The rear cross beam of a spraying drone needs its lower member. It ties the left and right arm brackets together and carries equipment. Datum: the aircraft's centreline, on the row of the forward bracket screws; x sideways, y aft, mm.
- Brackets above: M4 screws at (±115, 0) and (±115, 24), shared with skid clamps below, and (±147, 22); 4 mm spring pins at (±105, 29), (±140, 14).
- Upright web above: M3 screws at x = −56, 0, 56 on y = −6.5.
- Two speed controllers above: M3 screws at x = ±12.5 and ±78.5 on y = 15.5.
- Pump below, 0.33 kg: four posts of 4.2 mm at x = −26 and −66, y = −4 and 42.
- Stay clear of the tank, at y = −13.
- Each arm lifts with 120 N, 380 mm outboard of the bracket screws. The beam's other member lies 46.5 mm higher, centre to centre.
- Outdoors, wet; 300 a year.

The arms bend the beam with 120 N × 0.38 m = 46 N m. Over 46.5 mm between the two members, that is about 1 kN of pull in this one. A flat plate suits a pull, so I laser-cut it from 2.5 mm 6061-T6 and anodise it; it needs no bends.

Across the paired bracket screws the plate is 46 wide. Less two 4.5 mm holes, 92 mm² remain, and the stress is about 11 MPa. Thickness is therefore set by stiffness and handling more than by strength.

The screw holes have clearance, so they cannot share the shear evenly. The 4 mm holes fit the spring pins closely, and those take it.

The front edge is straight at y = −11, 2 mm clear of the tank. Behind, the middle of the plate reaches back to y = 49 to take the pump's rear posts, while the ends stay narrow and follow the brackets.

The part in CadQuery (millimetres):

```python
"""Rear bottom plate, its underside on z = 0.

x runs to the left. y runs aft from the middle of the aircraft: the forward bracket screws, y = 0 in the brief, are at y = 216 here.
"""

import cadquery as cq

RAIL_X = 115
PLATE_T = 2.5
BEAM = (205, 251)  # near and far edge of the cross beam
BEAM_Y = 228
CLAMP_PITCH = 24
THIRD_SCREW = (147, 238)
PLATE_PINS = ((105, 245), (140, 230))
PLATE_PIN_D = 4
WEB_T = 6
WEB_INSET = 1.5
WEB_SCREWS = (-56, 0, 56)
WEB_Y = BEAM[0] + WEB_INSET + WEB_T / 2
M3_CLEAR = 3.4
M4_CLEAR = 4.5
ESC_X = 45.5
ESC_PITCH = 66
ESC_Y = 231.5
PUMP_Y = 235
PUMP_FEET = [(x, y) for x in (-26, -66) for y in (-23, 23)]
PUMP_POST = 4.2


def both_sides(corners):
    """The left half of a plan, followed by its mirror image."""
    return [*corners, *((-c[0], *c[1:]) for c in reversed(corners))]


# The three screws of one bracket
beam_screws = [(RAIL_X, BEAM_Y - CLAMP_PITCH / 2), (RAIL_X, BEAM_Y + CLAMP_PITCH / 2), THIRD_SCREW]
web_screws = [(x, WEB_Y) for x in WEB_SCREWS]
esc_screws = both_sides([(ESC_X + k * ESC_PITCH / 2, ESC_Y) for k in (1, -1)])

REAR_END = [(153, BEAM[0], 8), (164, BEAM_Y + 4, 10), (147, BEAM[1], 8)]

# Corners (x, y, radius)
corners = both_sides([*REAR_END, (88, BEAM[1], 10), (76, PUMP_Y + 30, 10)])

# Places by hole diameter
holes = {
    M4_CLEAR: both_sides(beam_screws),
    PLATE_PIN_D: both_sides(PLATE_PINS),
    M3_CLEAR: [*web_screws, *esc_screws],
    PUMP_POST: [(x, PUMP_Y + y) for x, y in PUMP_FEET],
}

result = cq.Workplane("XY").polyline([(x, y) for x, y, _ in corners]).close().extrude(PLATE_T)

for x, y, radius in corners:
    result = result.edges(cq.selectors.NearestToPointSelector((x, y, PLATE_T / 2))).fillet(radius)

for d, places in holes.items():
    result = result.cut(cq.Workplane("XY").pushPoints(places).circle(d / 2).extrude(PLATE_T))
```
